Behind a router's carriage plate, two drag chains end at different depths, and this part holds both, 1,000 a year. From the middle of the plate's back face at the level of the chains' undersides (x, back, up), the 26 mm wide chain ends have M3 screws at x -50 and -38, 67.5 back, and at x 38 and 50, 97.5 back; a cord clip needs an M4 screw at x 50, 26 back. M4 screws come through the plate at x ±68, 24 down, and a motor lies below, between x -29 and 29, with its top 24.8 down. Chains and leads load it with less than 10 N, moving at 10 m/min.

Two chain ends on one level and two screws in an upright plate make a shelf with tabs. It is laser cut from S235 and bent, with both tabs formed in one stroke.

The load is small, but the shelf reaches 110 mm back from the plate. I use 4 mm steel, which keeps it steady and takes the M3 threads directly, with 1.3 diameters of hold and no nuts underneath.

The tabs are 18 mm wide, drop 32 mm, and sit at the outer edges. That leaves the middle free for the motor, whose top is 20.8 mm below the shelf's underside. An M4 thread in each tab takes the screw from the carriage plate.

The chains set the outline. The right half runs back 110.5 mm, the left half only 80.5 mm, each ending flush with its chain end. The shelf is 124 mm wide, and only its ears widen to 150 mm to meet the tabs.

The model, in CadQuery:

```python
"""Chain shelf. Hangs by two tabs behind the carriage plate and holds both X chains' moving ends. y counts from the plate's back, z from the shelf's top."""

import cadquery as cq

THICK, THICK_R = 4, 4  # thickness, inner bend radius
GAP = 8.5  # from the plate's back to the face of the beam behind it, where the lanes count from
CHAIN_W = 26
CHAIN_HOLES = (18, 30)  # behind the eye
X_LANE_FRONT, X_LANE_REAR = 59, 89  # motor leads, router's cord
SHELF_EYE = 68
CARRIAGE_W = 150
SHELF_Z, SHELF_W, SHELF_TAB_W, SHELF_TAB_H, SHELF_EAR = 379, 124, 18, 32, 14
SHELF_SCREW_X, SHELF_SCREW_Z = 68, 355
CORD_CLIP_X, CORD_CLIP_Y = 50, 26  # on the shelf
SIDES = (-1, 1)

SHELF_THREADS = [(s * (SHELF_EYE - h), GAP + lane) for s, lane in ((-1, X_LANE_FRONT), (1, X_LANE_REAR)) for h in CHAIN_HOLES]

half, edge = SHELF_W / 2, CARRIAGE_W / 2
short, deep = (GAP + lane + CHAIN_W / 2 for lane in (X_LANE_FRONT, X_LANE_REAR))
start = THICK + THICK_R

shelf = (
    cq.Workplane("XY")
    .polyline([(-edge, start + 2), (edge, start + 2), (edge, SHELF_EAR), (half, SHELF_EAR + 6), (half, deep), (0, deep), (short - deep + 10, short), (-half, short), (-half, SHELF_EAR + 6), (-edge, SHELF_EAR)])
    .close()
    .extrude(-THICK)
)
for s in SIDES:
    tab = (
        cq.Workplane("YZ", origin=(s * (edge - SHELF_TAB_W / 2), 0, 0))
        .moveTo(start + 2, 0)
        .lineTo(start, 0)
        .tangentArcPoint((-start, -start))
        .lineTo(0, -SHELF_TAB_H)
        .lineTo(THICK, -SHELF_TAB_H)
        .lineTo(THICK, -start)
        .tangentArcPoint((THICK_R, THICK_R))
        .lineTo(start + 2, -THICK)
        .close()
        .extrude(SHELF_TAB_W / 2, both=True)
    )
    shelf = shelf.union(tab)

shelf = (
    shelf.copyWorkplane(cq.Workplane("XZ"))
    .pushPoints([(s * SHELF_SCREW_X, SHELF_SCREW_Z - SHELF_Z) for s in SIDES])
    .hole(4, THICK)
    .copyWorkplane(cq.Workplane("XY"))
    .pushPoints(SHELF_THREADS)
    .hole(3)
    .copyWorkplane(cq.Workplane("XY"))
    .pushPoints([(CORD_CLIP_X, CORD_CLIP_Y)])
    .hole(4)
)

result = shelf
```
